This shaft links a micro servo's output gear to its position sensor and carries the gear's lower end. Heights are from the top of the gear floor.

- Floor: plain bore 1.245 mm, from -3.0 to 0; the shaft's thrust is taken on the floor's top.
- Sensor, below: a D-shaped hole for 1.2 mm, 0.9 mm over the flat, from -5.5 to -3.4.
- A loose gear with a 1.245 mm bore must rest at 1.05; it is 2.95 mm tall.
- Beside the shaft, another gear's teeth pass 1.15 mm from its axis, from 0.15 to 0.85.
- Output gear, above: a tight socket from 4.15 to 7.95, round at its mouth, with a D of 0.9 mm in its last 2.4 mm. The shaft's tip, against the socket's floor, sets that gear's height, to 0.03 mm.
- Both D holes face the same way.
- Load: 20 N sideways in the floor's bore at stall; the sensor's drag is slight.
- Damp air, 0 to 50 °C. 50,000 a year.

Bending decides the steel. 20 N in the middle of the floor's bore acts 5.65 mm below the output gear: 113 N mm, or 670 MPa in a 1.2 mm shaft. Soft stainless steel would yield, so I take 420 and harden it; it also resists the damp.

The shaft is 13.35 mm long with one thicker place, a 1.8 mm collar from 0 to 1.05. The collar stands on the floor and carries the loose gear. Upsetting it from wire wastes little material and suits 50,000 a year. After hardening, both journals and both flats are ground.

The tip is ground last, to 7.95 mm from the collar's underside, within 0.03 mm. That length sets the output gear's height and, over a collar 1.05 mm thick, leaves the loose gear 0.15 mm of end play.

Each end has a single flat, 0.9 mm over, on the same side, so sensor and gear go on in one phase only. Chamfers of 0.15 mm lead both ends into their tight holes.

The part in CadQuery (millimetres):

```python
"""Feedback shaft, output end up. The top of the gear floor, the brief's zero, is at z = 14.95 here."""

import cadquery as cq

LEAD_IN = 0.15
FLOOR_TOP = 14.95
PAD_H = 0.15
FACES, WHEEL_GAPS = [0.7, 1.2, 1.4, 4.0], [0.2, 0.3, 0.2, 0.2]  # each wheel's width and the room over it
WHEEL_Z = [FLOOR_TOP + PAD_H + sum(FACES[:k]) + sum(WHEEL_GAPS[:k]) for k in range(4)]
SHAFT_D = 1.2
SHAFT_Z = 9.55
SHAFT_TOP = 22.9
SHAFT_COLLAR_D = 1.8
SHAFT_FLAT, LOWER_FLAT_L, UPPER_FLAT_L = 0.9, 2.3, 2.5  # one flat at each end, both toward +X

shaft = (
    cq.Workplane("XY", origin=(0, 0, SHAFT_Z))
    .circle(SHAFT_D / 2)
    .extrude(SHAFT_TOP - SHAFT_Z)
    .edges("%CIRCLE")
    .chamfer(LEAD_IN)
)

# The collar stands on the gear floor and carries the loose gear.
collar = (
    cq.Workplane("XY", origin=(0, 0, FLOOR_TOP))
    .circle(SHAFT_COLLAR_D / 2)
    .extrude(WHEEL_Z[1] - FLOOR_TOP)
)
shaft = shaft.union(collar)

# With one flat at each end, sensor and output gear go on in one phase only.
for z, length in ((SHAFT_Z, LOWER_FLAT_L), (SHAFT_TOP - UPPER_FLAT_L, UPPER_FLAT_L)):
    shaft = shaft.cut(
        cq.Workplane("XY", origin=(SHAFT_FLAT, 0, z)).rect(SHAFT_D, SHAFT_D).extrude(length)
    )

result = shaft
```
